Two optical limit switches watch a wafer lift from its side wall. Each needs a holder that goes in from outside, so a switch can be changed without opening the lift.

Zero is the wall's outer face, at the middle of a window 28 mm wide and 18 high, with 3.2 mm corner radii. The wall is 9.5 mm thick and has M3 threads 18.5 mm either side of the middle. The switch's base must lie 6.5 mm inside the outer face. It is 24.7 x 6.4 mm, lies crosswise, and has two 3.4 mm holes 19 mm apart. Three leads leave the middle of its back in a 3.1 mm sleeve and need protection from edges.

The switching point must be adjustable by 2 mm up and down. Loads are negligible. Air at 45 °C, 400 holders a year.

The holder is a small flange with a plinth through the window, milled from 6061-T6 flat bar. At 400 a year no tool for moulding or casting pays.

The flange is 46 x 12 x 3 mm and bears on the wall's outer face. The plinth goes 6.5 mm in and is 25 mm long, enough for the switch's base. Both bearing faces are cut in one set-up, so the switch's depth needs no setting.

Height does. Two upright slots, 3.4 mm wide, let the holder slide 2 mm each way. The plinth is 12 mm high in an 18 mm window, so 1 mm is still left at either end, and its corners clear the window's radii.

The leads pass straight out through an 8.5 mm hole in the middle, lined by a rubber grommet. Between it and each of the switch's M3 threads 3.75 mm of metal remains.

CAD program (CadQuery, mm):

```python
"""Sensor holder."""

import cadquery as cq

LEAD_IN = 0.4
SWITCH_HOLES = 19
SWITCH_SCREWS = [(side * SWITCH_HOLES / 2, 0) for side in (-1, 1)]
HOLDER_L, HOLDER_H, HOLDER_T, HOLDER_HOLES, PLINTH_L, PLINTH_H = 46, 12, 3, 37, 25, 6.5  # each switch goes in from outside, on a holder
SWITCH_SETTING = 2
HOLDER_SLOTS = [(side * HOLDER_HOLES / 2, 0) for side in (-1, 1)]
GROMMET_HOLE = 8.5
CLEAR = {3: 3.4, 4: 4.5}

holder = (
    cq.Workplane("YZ")
    .rect(HOLDER_L, HOLDER_H)
    .extrude(HOLDER_T)
    .union(cq.Workplane("YZ").rect(PLINTH_L, HOLDER_H).extrude(-PLINTH_H))
    .faces(">X")
    .workplane(origin=(HOLDER_T, 0, 0))
    .hole(GROMMET_HOLE)
    .faces(">X")
    .edges("%CIRCLE")
    .chamfer(LEAD_IN)
    .faces(">X")
    .workplane(origin=(HOLDER_T, 0, 0))
    .pushPoints(HOLDER_SLOTS)
    .slot2D(2 * SWITCH_SETTING + CLEAR[3], CLEAR[3], 90)
    .cutThruAll()
    .faces(">X")
    .workplane(origin=(HOLDER_T, 0, 0))
    .pushPoints(SWITCH_SCREWS)
    .hole(3)
)

result = holder
```
